This is the lowest panel of a round hospital robot, the one that meets trolleys and door frames. Heights are above the floor; bearings run anticlockwise from the right, with 90 degrees ahead.

- A steel plate, 256.5 mm in radius, lies behind it from 53 to 58 mm, except for 184 mm beside each wheel and a 16 mm notch at 90 degrees.
- Six bracket faces with M4 threads stand at a radius of 256.8 mm, 90 mm high, at 49, 74, 106, 131, 229 and 311 degrees.
- A rubber switching edge is stuck round its foot. The rubber's foot wraps under the panel's lower edge, which must lie at 52 mm.
- A light strip, 14 mm high, is stuck round it, centred at 108 mm. Its lead enters at 346 degrees.
- The next panel, 260 mm in outer radius, begins at 115 mm.
- The robot may strike at 0.3 m/s with 64 kg, or 2.9 J.
- It is wiped daily. 300 a year.

Rubber edge and light strip both run right round, and both want an unbroken surface. The skirt is therefore one closed hoop: a strip of 3 mm ABS, laser cut flat with its holes, bent hot and welded at a single seam. It curves in one direction only, so a flat strip is enough and no mould is needed.

It is 63 mm high, from 52 to 115 mm, with an outer radius of 260 mm to meet the panel above. The light strip covers its top 14 mm.

ABS alone should not take a 2.9 J knock between brackets. The inside radius is 257 mm, so the steel plate lies only 0.5 mm behind the wall at the height of the rubber edge. The wall gives that much and then rests on the plate. Beside the wheels it has no such backing, and a knock there is still to be tested.

Six 4.5 mm holes match the brackets, and an 8 mm hole behind the light strip passes its lead. With no inward flange, the hoop draws off downward.

The model, in OpenSCAD:

```openscad
// Skirt. z = 0 at its lower edge, 52 mm above the floor.

$fn = 96;
HOOP_FN = 360;
eps = 0.1;

CLEAR_M4 = 4.5;  // ISO 273 medium
BASE_R = 260;
WALL = 3;
SKIRT_Z = 52;
DRUM_Z = 115;
LOWER_RING_Z = 108;
RING_LEAD_D = 8;
LOWER_LEAD_ANGLE = 346;
SKIRT_ANGLES = [49, 131];
SKIRT_HANGER_ANGLES = [74, 106, 229, 311];
PLATE_Z = 53;
PLATE_T = 5;
PLATE_TOP = PLATE_Z + PLATE_T;
BRACKET_RISE = 32;

// [angle, height above the floor, diameter]
SKIRT_HOLES = concat(
    [for (angle = concat(SKIRT_ANGLES, SKIRT_HANGER_ANGLES))
        [angle, PLATE_TOP + BRACKET_RISE, CLEAR_M4]],
    [[LOWER_LEAD_ANGLE, LOWER_RING_Z, RING_LEAD_D]]
);

module hoop(r0, r1, h) {
    difference() {
        cylinder(r = r1, h = h, $fn = HOOP_FN);
        translate([0, 0, -eps])
            cylinder(r = r0, h = h + 2 * eps, $fn = HOOP_FN);
    }
}

// Radial holes through the wall; foot is the height of the part's z = 0.
module pierce(openings, foot) {
    for (o = openings)
        rotate([0, 0, o[0]])
            translate([BASE_R, 0, o[1] - foot])
                rotate([0, 90, 0])
                    cylinder(d = o[2], h = 4 * WALL, center = true);
}

difference() {
    hoop(BASE_R - WALL, BASE_R, DRUM_Z - SKIRT_Z);
    pierce(SKIRT_HOLES, SKIRT_Z);
}
```
